Two gears in a small model vehicle's steering servo spin on one fixed axle, and this is that axle. Measured from the face that the lower gear rests on, the plastic deck below can hold it to 1.85 mm deep, and the plastic cover above from 6.05 to 9.35 mm, with a 0.3 mm lead-in; both holes will be moulded to suit it. The gears have 1.2 mm bores, fill the space between, and turn at up to 6,250 rpm in grease. At stall the upper one pushes sideways with 51 N, centred at 4.85 mm. The servo works in dust and damp, and 100,000 axles are needed a year.

I make the pin 1.18 mm thick, which gives the gears 0.02 mm of running play; more would spread the meshes. It uses both supports. Between the lower grip, which starts just under the face, and the cover's, which starts at 6.35 mm, the 51 N gives about 59 N mm. Over a section modulus of 0.161 mm³ that is 370 MPa. Held by the deck alone it would be about 1,600.

Bearing steel hardened to about 60 HRC carries this and resists wear under the gears. It can rust, so it relies on the grease.

The length is 11 mm: 1.85 in the deck, 6.05 between and 3.1 in the cover, short of the hole's end by 0.2 mm so that the cover can close. The form is a plain cylinder, headed from wire and ground centreless, with a 0.2 mm chamfer at each end to enter the plastic without shaving it.

CAD program (OpenSCAD, mm):

```openscad
// Gear pin. Hardened and ground axle of the lower and upper gears, pressed into the deck and steadied by the cover

$fn = 96;

PIN_BORE = 1.2;
RUNNING_PLAY = 0.02;
PIN_D = PIN_BORE - RUNNING_PLAY;
PIN_L = 11;
PIN_CHAMFER = 0.2;

// The gear pin as [radius, z], from its lower end up.
function pin_profile(r = PIN_D / 2, c = PIN_CHAMFER) =
    [[r - c, 0], [r, c], [r, PIN_L - c], [r - c, PIN_L]];

module pin() {
    rotate_extrude()
        polygon(concat([[0, 0]], pin_profile(), [[0, PIN_L]]));
}

pin();
```
